A lithium pouch cell in a small toy drone lies beneath a charging socket with hard edges. A separate piece must keep the two apart during falls. The datum is the middle of the cell's top face.

- Cell: 17 mm wide in x and 27 mm long in y. It may swell by up to 0.85 mm over its life.
- Socket: 5 mm wide, centred on x = 0, from y = -14.5 to -5.5 mm, its underside 1.4 mm above the datum.
- The piece must not press on a new cell, and must stay in place when the craft turns over.
- 200,000 are needed yearly.

A soft spacer protects the pouch and still gives way as it swells, so foam is the natural material. At 1 mm thick, it leaves 0.4 mm of air under the socket, and a new cell carries no load. Swelling of 0.85 mm takes up that air and squeezes the foam by 0.45 mm.

The pad is 12 mm square. Placed flush with the cell's front end, it covers the socket's length over the cell and 3.5 mm on either side, which allows for careless placing.

It is die cut from sheet with adhesive on one face, so it sticks to the cell without another part. Corners of 1 mm radius are less likely to peel.

The part in build123d (millimetres):

```python
"""Cell pad. The origin is the middle of its sticky underside, which lies at y = -7.5 from the middle of the cell's top face."""

from build123d import *

FOAM_W, FOAM_CORNER = 12, 1
PAD_L, PAD_T = 12, 1
length = PAD_L
thickness = PAD_T

with BuildPart() as pad:
    with BuildSketch():
        RectangleRounded(FOAM_W, length, FOAM_CORNER)
    extrude(amount=thickness)

result = pad.part
```
